- The outer wall round the foot of a driverless pallet truck's body: front and both sides.
- Datum: x = 0 at the rear bulkhead, front negative; y = 0 the centre plane; z = 0 the floor.
- It stands on a base plate at z = 60 and ends level with a deck whose top is at z = 203. The deck's edge lies at x = -430 and y = ±405, with corners of radius 40.
- Two scanners at (-395, ±368) see through z = 64 to 98 and need at least 240° each, centred on the corner's diagonal. Their bodies, 50 square and up to z = 133, are withdrawn outwards along that diagonal.
- A camera funnel, 89 x 45, enters the front at y = 0, z = 164. Its four M4 screws are on 104 x 37.
- A charging block sits on the +y side at x = -220, z = 165: four M5 screws on 124 x 36, and two Ø23 bosses 60 apart that go in with their cables on.
- A bumper stands 35 mm further out all round, so only knocks from boots and trolleys arrive.
- Needed: 400 a year.

Deck and base fix the outline: a U with its outer faces at x = -435 and y = ±410, 143 mm high. I bend it from one 5 mm S235 blank, so the front corners have no seam. Their inside radius of 40 fits the deck. The 5 mm also gives the M4 and M5 screws enough thread without nuts.

The scanners' slots take away the lowest 40 mm, from y = ±100 round each corner to x = -108. A scanner loses about 8° at each end of its 270°, and keeps 253°. The skirt still stands on the base over 200 mm in front and 108 mm at each side.

At each corner a cutaway rises to z = 137, 4 mm over the scanner's body. It reaches back to x = -378 and in to y = ±345, so the scanner comes out along the diagonal with about 13 mm to spare.

The funnel gets a 90 x 46 window. One slot, 25 wide on 60 mm centres, passes both charging bosses with their cables.

The part in CadQuery (millimetres):

```python
"""Skirt."""

import cadquery as cq

SIDES = (-1, 1)

FRONT, BODY_Y, CORNER_R = -435, 410, 45
BASE_Z = 52
BASE_T = 8
FLOOR_Z = BASE_Z + BASE_T
DECK_Z = 203
SKIRT_T = 5
SLOT_Z, SLOT_Y, SLOT_X = 100, 100, -108  # the scanners look out under SLOT_Z
CUTAWAY_Z, CUTAWAY_Y, CUTAWAY_X = 137, 345, -378
SIGHT_Z, SIGHT_SCREWS, SIGHT_CUT = 164, (104, 37), (90, 46)  # camera in the skirt
CHARGER_X, CHARGER_Z, CHARGER_SCREWS, CHARGER_STUDS = -220, 165, (124, 36), 60  # far side
CHARGER_BOSS = (23, 10)


def block(x, y, z):
    """A box between the limits x, y and z."""
    x, y, z = sorted(x), sorted(y), sorted(z)
    return cq.Workplane("XY", origin=(x[0], y[0], z[0])).box(
        x[1] - x[0], y[1] - y[0], z[1] - z[0], centered=False
    )


def rounded(inset):
    """The skirt's full block, inset from its outside, with the front corners rounded."""
    return (
        block((FRONT + inset, 0), (inset - BODY_Y, BODY_Y - inset), (FLOOR_Z, DECK_Z))
        .edges("|Z and <X")
        .fillet(CORNER_R - inset)
    )


part = rounded(0).cut(rounded(SKIRT_T))

for s in SIDES:
    part = part.cut(block((FRONT, SLOT_X), (s * SLOT_Y, s * BODY_Y), (FLOOR_Z, SLOT_Z)))
    part = part.cut(block((FRONT, CUTAWAY_X), (s * CUTAWAY_Y, s * BODY_Y), (FLOOR_Z, CUTAWAY_Z)))

sight = cq.Workplane("YZ", origin=(FRONT, 0, SIGHT_Z))
part = part.cut(sight.rect(*SIGHT_CUT).extrude(SKIRT_T).edges("|X").fillet(1))
part = part.cut(sight.rarray(*SIGHT_SCREWS, 2, 2).circle(4 / 2).extrude(SKIRT_T))

charger = cq.Workplane("XZ", origin=(CHARGER_X, BODY_Y, CHARGER_Z))
part = part.cut(charger.rarray(*CHARGER_SCREWS, 2, 2).circle(5 / 2).extrude(SKIRT_T))
slot_d = CHARGER_BOSS[0] + 2  # passes the charging block's studs with their cables on
part = part.cut(charger.slot2D(CHARGER_STUDS + slot_d, slot_d).extrude(SKIRT_T))

result = part
```
